- Hides and protects four leads that run down inside an upright post of a bench printer.
- Datum: x inward from the post's outer face, y from the post's middle, z up from the deck.
- Post: a channel open inward, 61.5 mm wide outside, with flanges to x = 19 up to z = 100. At its foot the flanges curve outward up to z = 4.
- M3 threads in the front flange at x = 8.5, z = 23 and 63.
- Inside: a rubber grommet, 22 mm in diameter, on the deck at x = 15.5, and an earth stud at z = 50 that ends at x = 15.
- Three leads come over a shelf, which lies at z = 90 and ends at x = 21.5, and enter from above at about z = 82; the fourth starts at the stud.
- Load: knocks and wiping with sanitiser.
- Quantity: 300 a year.

The post is already three-sided, so the cover only has to close the fourth side. A shallow channel that slips over the post's flanges does it, and two screws are enough because the flanges locate it.

It is folded from 1.5 mm stainless sheet. The flanges stand 62 mm apart inside, which gives 0.25 mm of play a side on the 61.5 mm post. Their free edges end level with the post's outer face. The back stands 30.5 mm in, so its inside at x = 29 clears the grommet's rim at 26.5 and the earth stud.

The lower edge starts at z = 4.5, just above the outward curve of the post's foot. The upper edge stops at z = 80 and leaves 10 mm under the shelf. The leads don't use this gap: they come over the shelf and down past its edge into the post. The two screws sit in countersinks on the front flange, flush for wiping.

The part in build123d (millimetres):

```python
"""Cable cover. Closes the right post round the leads; x runs outward to the post's outer face."""

from build123d import *

SHEET, THICK = 1.5, 2  # stainless sheet; each is bent on an inside radius of its own thickness
BEND = 2 * SHEET  # outside radius of a bend in SHEET
NEST_PLAY = 0.25
SUNK_HOLE, SUNK_HEAD = 3.6, 5.6  # ISO 7046 M3
BEAM_HALF = 28.5
POST_HALF = BEAM_HALF + NEST_PLAY + THICK
COVER_WIDTH, COVER_ZS, COVER_SCREWS = 30.5, (4.5, 80), [(8.5, 23), (8.5, 63)]
LEFT = (-1, 0, 0)
BACK = (0, 1, 0)
CUT = Mode.SUBTRACT
STANDING = (Align.CENTER, Align.CENTER, Align.MIN)


def wall(y):
    """A sketch plane with x and z as its axes."""
    return Plane.XZ.offset(-y)


def aim(point, way):
    return Plane(point, z_dir=way).location


def outline(*corners, mode=Mode.ADD):
    """A polygon in the open sketch; a third number rounds that corner."""
    face = Face(Wire.make_polygon([c[:2] for c in corners]))
    for u, v, radius in (c for c in corners if len(c) == 3):
        face = face.fillet_2d(radius, [face.vertices().sort_by_distance((u, v, 0))[0]])
    add(face if face.normal_at().Z > 0 else -face, mode=mode)


def block(xs, ys, zs, mode=Mode.ADD):
    with Locations((min(xs), min(ys), min(zs))):
        Box(*(abs(b - a) for a, b in (xs, ys, zs)), align=Align.MIN, mode=mode)


def both(half):
    return -half, half


def holes(points, way, d, depth, sink=0):
    with Locations(*[aim(p, way) for p in points]):
        Cylinder(d / 2, depth, align=STANDING, mode=CUT)
        if sink:
            Cone(sink / 2, d / 2, (sink - d) / 2, align=STANDING, mode=CUT)


def bend(start, end, first, second, t=SHEET, radius=None):
    """A bend in sheet about the line from start to end, between the flats whose outsides face first and second."""
    start, end, first, second, radius = Vector(start), Vector(end), Vector(first), Vector(second), radius or t
    section = Face(Wire.make_polygon([start + first * radius, end + first * radius, end + first * (radius + t), start + first * (radius + t)]))
    revolve(section, Axis(start, first.cross(second)), first.get_angle(second))


half, fold_x, (z0, z1) = POST_HALF + NEST_PLAY + SHEET, BEND - COVER_WIDTH, COVER_ZS
with BuildPart() as cover:
    block((-COVER_WIDTH, SHEET - COVER_WIDTH), both(half - BEND), COVER_ZS)
    for s in (-1, 1):
        bend((fold_x, s * (half - BEND), z0), (fold_x, s * (half - BEND), z1), LEFT, (0, s, 0))
        with BuildSketch(wall(s * half)):
            outline((fold_x, z0), (0, z0, 1), (0, z1, 1), (fold_x, z1))
        extrude(amount=s * SHEET)
    holes([(-x, -half, z) for x, z in COVER_SCREWS], BACK, SUNK_HOLE, SHEET, SUNK_HEAD)

result = cover.part
```
